This is the turning shell of a motor-driven conveyor roller, 48.6 ±0.2 mm in diameter like its neighbours, and it carries up to 300 N of goods anywhere along it, in dust and splashing water. The rails are 737 mm apart; standing faces 5 mm beyond each end of the shell meet them with 5 mm of play in all, and each end takes a bearing cap with a 46.08 mm spigot, 9 mm long. Counted from the drive end, a standing motor unit of 44 mm diameter reaches from 17.5 to 147.5 mm, a hub with a 45.7 mm knurled band from 155 to 161 mm brings in up to 1,250 N mm, and at 164 mm the hub has three 118° conical seats, 120° apart, with their points on a 41.6 mm circle; 20,000 are needed a year.

The rails set the length: 737 less 5 mm of play and two 5 mm faces leaves 722 mm.

I use S355 steel tube with a 1.5 mm wall. Its 45.6 mm bore leaves 0.8 mm all round the standing motor; a 2.5 mm wall would leave a 43.6 mm bore, which the motor can't enter. With 300 N at midspan the stress is 300 × 737 / 4 / 2,535 mm³ = 22 MPa, so strength doesn't ask for more.

Both ends are bored to 46 mm for 10 mm, which gives the caps a true, tight seat. A cone behind each seat narrows to 45.6 mm and leads the hub's band in. The outside is ground to size, then zinc plated against rust.

Three dimples, 1.4 mm deep, are punched into the hub's seats once it is in place. If the knurl slipped, each would take 1,250 / (3 × 22.8) = 18 N.

The model, in CadQuery:

```python
"""Tube."""

import cadquery as cq

CHAMFER = 0.5
LEAD_DROP = 0.3
TUBE_D, TUBE_L = 48.6, 722
TUBE_WALL = 1.5
TUBE_BORE = TUBE_D - 2 * TUBE_WALL
CAP_SEAT = 46
CAP_IN = 9
CAP_SEAT_L = CAP_IN + 1
LAND = 2
DENTS = 3
DIMPLE_AT = 164
DIMPLE_PUNCH, DIMPLE_DEPTH = 2, 1.4


def dent_centres():
    return cq.Workplane("XY", origin=(0, 0, DIMPLE_AT)).polarArray(
        TUBE_D / 2 + DIMPLE_PUNCH - DIMPLE_DEPTH, 0, 360, DENTS
    )


def make_plain_tube():
    seat = CAP_SEAT / 2  # seats of the caps, with cones that lead caps and hub in
    end = [(TUBE_D / 2, 0), (seat + LEAD_DROP, 0), (seat, CHAMFER), (seat, CAP_SEAT_L), (TUBE_BORE / 2, CAP_SEAT_L + LAND)]
    return (
        cq.Workplane("XZ")
        .polyline(end + [(r, TUBE_L - z) for r, z in reversed(end)])
        .close()
        .revolve(360, (0, 0, 0), (0, 1, 0))
    )


sleeve = make_plain_tube()

# the dents' bulges into the bore, kept inside the middle of the wall
core = (
    cq.Workplane("XY", origin=(0, 0, DIMPLE_AT))
    .circle((TUBE_D + TUBE_BORE) / 4)
    .extrude(TUBE_D, both=True)
)
bulges = dent_centres().sphere(DIMPLE_PUNCH + TUBE_WALL).intersect(core)

result = sleeve.union(bulges).cut(dent_centres().sphere(DIMPLE_PUNCH))
```
